Please design the door over a robot's battery bay. It also carries the contacts with which the robot charges at its dock. 300 a year.

Heights are from the ground, widths from the middle, depths from the rear wall's outer face:
- The wall's opening is 388 mm wide. It begins at 88 and runs up to the hood's top plate, whose underside is at 229.
- M4 threads in the wall lie at ±202, heights 104 and 212.
- The contact base lies behind the door, centred at height 116. Its raised field, 120 × 38 mm with 6 mm corners, must look through. It has M4 threads at ±68.
- A rubber bumper's face stands 14 mm out, lower down. Nothing rigid may come within 9 mm of that face, screw heads included.

The door comes off whenever the battery is changed. The hall is dry.

Depth is the tight limit: door and screw heads together have 5 mm. A flat 2 mm sheet of 5052 on the wall's outer face, with button heads 2.2 mm high, takes 4.2 mm. So there are no folded edges, and laser cutting gives the whole form.

The door is 420 mm wide and laps the opening by 16 mm on each side, which puts 8 mm of sheet outside the screws. At the foot it starts at 84, a lap of 4 mm. At the top it ends at 229, level with the top plate's underside.

The window for the contacts is 121 × 39 mm, which leaves 0.5 mm round the raised field. Two holes at ±68 hold the contact base from outside, so door and contacts come off as one. All six holes are 4.5 mm for M4. The corners have a 4 mm radius and the edges are broken on the router, as the door is handled often. It is powder coated.

The part in CadQuery (millimetres):

```python
"""Battery door. It carries the charging contacts"""

import cadquery as cq

SIDES = (1, -1)  # right, left
SHELL_TOP = 232
WALL_T = 2
TOP_T = 3
WALL_TOP = SHELL_TOP - TOP_T
DOOR_X = 210
DOOR_Z = 84
DOOR_SCREWS = [(s * 202, z) for s in SIDES for z in (104, 212)]
CONTACT_Z = 116
CONTACT_SCREW_X = 68
CONTACT_FIELD = (120, 38, 1)
CLEAR = {3: 3.4, 4: 4.5, 5: 5.5, 6: 6.6, 8: 9}  # clearance holes, ISO 273


def panel(u0, u1, v0, v1, radius, thickness):
    """A plate between these limits with rounded corners."""
    return (
        cq.Workplane("XY")
        .center((u0 + u1) / 2, (v0 + v1) / 2)
        .rect(abs(u1 - u0), abs(v1 - v0))
        .extrude(thickness)
        .edges("|Z")
        .fillet(radius)
    )


contact_window = (
    cq.Workplane("XY")
    .center(0, CONTACT_Z)
    .rect(CONTACT_FIELD[0] + 1, CONTACT_FIELD[1] + 1)
    .extrude(WALL_T)
    .edges("|Z")
    .fillet(6)
)

screw_holes = (
    cq.Workplane("XY")
    .pushPoints(DOOR_SCREWS + [(s * CONTACT_SCREW_X, CONTACT_Z) for s in SIDES])
    .circle(CLEAR[4] / 2)
    .extrude(WALL_T)
)

door = (
    panel(-DOOR_X, DOOR_X, DOOR_Z, WALL_TOP, 4, WALL_T)
    .cut(contact_window)
    .cut(screw_holes)
)

result = door
```
